- Drives the ring gear inside a track wheel, running open in sandy pool water.
- Ring gear: 52 teeth, module 2, 20°, made for a mate with 0.4 module of profile shift. Tooth tips at 51.2 mm and roots at 55.3 mm from the wheel's axis; axes 40 mm apart; ratio 4.33.
- Datum: the ring gear's inboard face. Its teeth run 16 mm outboard, to the wheel's web. A fixed frame lies 3 mm inboard.
- Stainless shaft, 7.94 mm in diameter with two flats 6 mm apart, ending 8.5 mm outboard of the datum. Its end has an M4 thread for a 10 mm long pan-head screw, head 8 mm wide.
- 0.7 N m at 130 rpm; peak 1.4 N m.
- Must come off for service.
- 80,000 a year.

The ratio fixes 12 teeth. At 20° so few would be undercut, which takes a shift of at least 0.3 module to avoid; the mate's 0.4 covers that.

Acetal runs wet without grease. At the peak, a tooth carries 1.4 / 0.012 = 117 N. Over 14 mm of face that is about 17 MPa at the root, even with the form factor of an unshifted tooth.

Solid, the gear would sink and lose its tooth shape. I hollow it from both ends, which leaves a toothed rim, a hub and a 2.4 mm web in the middle.

The bore has two flats and is 8.5 mm deep. At the peak its flats see roughly 40 MPa at their edges, and half that in normal running. The shaft stops on a 2.5 mm floor, which the M4 screw clamps. The head sits in a recess, clear of the wheel's web.

The cavity forms the teeth with half a degree of draft, and the core forms the flatted bore.

The part in CadQuery (millimetres):

```python
"""Drive pinion."""

import math
import cadquery as cq

WALL = 2.5
WHEEL_X = 149
MODULE = 2
PINION_TEETH = 12
SHIFT = 0.4
GEAR_WIDTH = 14
SHAFT_D = 8
SHAFT_FLAT = 3
SHAFT_END = 157.5
SEAL_TRACK_D = 7.94


def tan(degrees):
    return math.tan(math.radians(degrees))


def polar(r, degrees):
    return r * math.cos(math.radians(degrees)), r * math.sin(math.radians(degrees))


def gear_outline(teeth, root, tip, thin, z):
    """Involute teeth of MODULE at 20 degrees, thinner by thin; a tooth points along +x."""
    pitch, pressure = MODULE * teeth / 2, math.radians(20)
    base = pitch * math.cos(pressure)

    def half(r):
        roll = math.acos(min(base / r, 1))
        return math.degrees((MODULE * (math.pi / 2 + 2 * SHIFT * math.tan(pressure)) - thin) / (2 * pitch) + math.tan(pressure) - pressure - math.tan(roll) + roll)

    foot, step = max(root, base), 360 / teeth
    middle = (foot + tip) / 2
    outline = cq.Workplane("XY", origin=(0, 0, z)).moveTo(*polar(foot, -half(foot)))
    for k in range(teeth):
        a = k * step
        outline = (
            outline
            .threePointArc(polar(middle, a - half(middle)), polar(tip, a - half(tip)))
            .threePointArc(polar(tip, a), polar(tip, a + half(tip)))
            .threePointArc(polar(middle, a + half(middle)), polar(foot, a + half(foot)))
            .threePointArc(polar(root, a + step / 2), polar(foot, a + step - half(foot)))
        )
    return outline.close().val()


def gear(teeth, root, tip, thin, start, end):
    """A toothed body with half a degree of draft toward its end."""
    full = abs(end - start) * tan(0.55)
    rows = [(start, 0), (end, full)]
    return cq.Solid.makeLoft([gear_outline(teeth, root - less, tip - less, thin + 2.2 * less, z) for z, less in rows], True)


def pinion_teeth():
    pitch = MODULE * PINION_TEETH / 2
    return gear(PINION_TEETH, pitch - MODULE * (1.25 - SHIFT), pitch + MODULE * (1 + SHIFT), 0.05, 0, GEAR_WIDTH)


def groove(start, end):
    """A ring-shaped recess whose walls close in by one degree toward its end."""
    less = abs(end - start) * tan(1)
    return (
        cq.Workplane("XZ")
        .polyline([(12.8 / 2, start), (16.6 / 2, start), (16.6 / 2 - less, end), (12.8 / 2 + less, end)])
        .close()
        .revolve(360, (0, 0, 0), (0, 1, 0))
    )


seat = SHAFT_END - WHEEL_X
part = cq.Workplane(obj=pinion_teeth())
for start, end in ((0, GEAR_WIDTH / 2 - 1.2), (GEAR_WIDTH, GEAR_WIDTH / 2 + 1.2)):
    part = part.cut(groove(start, end))

# shaft bore with two flats, and its lead-in
bore = (
    cq.Workplane("XY")
    .circle((SEAL_TRACK_D + 0.06) / 2)
    .extrude(seat)
    .intersect(cq.Workplane("XY").rect(2 * (SHAFT_FLAT + 0.03), 2 * SHAFT_D).extrude(seat))
)
part = part.cut(bore)
part = part.cut(cq.Workplane(obj=cq.Solid.makeCone((SHAFT_D + 1) / 2, (SHAFT_D + 1) / 2 - 0.5, 0.5)))

# screw hole and the recess for its head
part = part.cut(cq.Workplane("XY", origin=(0, 0, seat)).circle(4.5 / 2).extrude(GEAR_WIDTH - seat))
depth = GEAR_WIDTH - seat - WALL
head = cq.Solid.makeCone(8.6 / 2, 8.6 / 2 + depth * tan(1), depth, cq.Vector(0, 0, seat + WALL))
part = part.cut(cq.Workplane(obj=head))

result = part
```
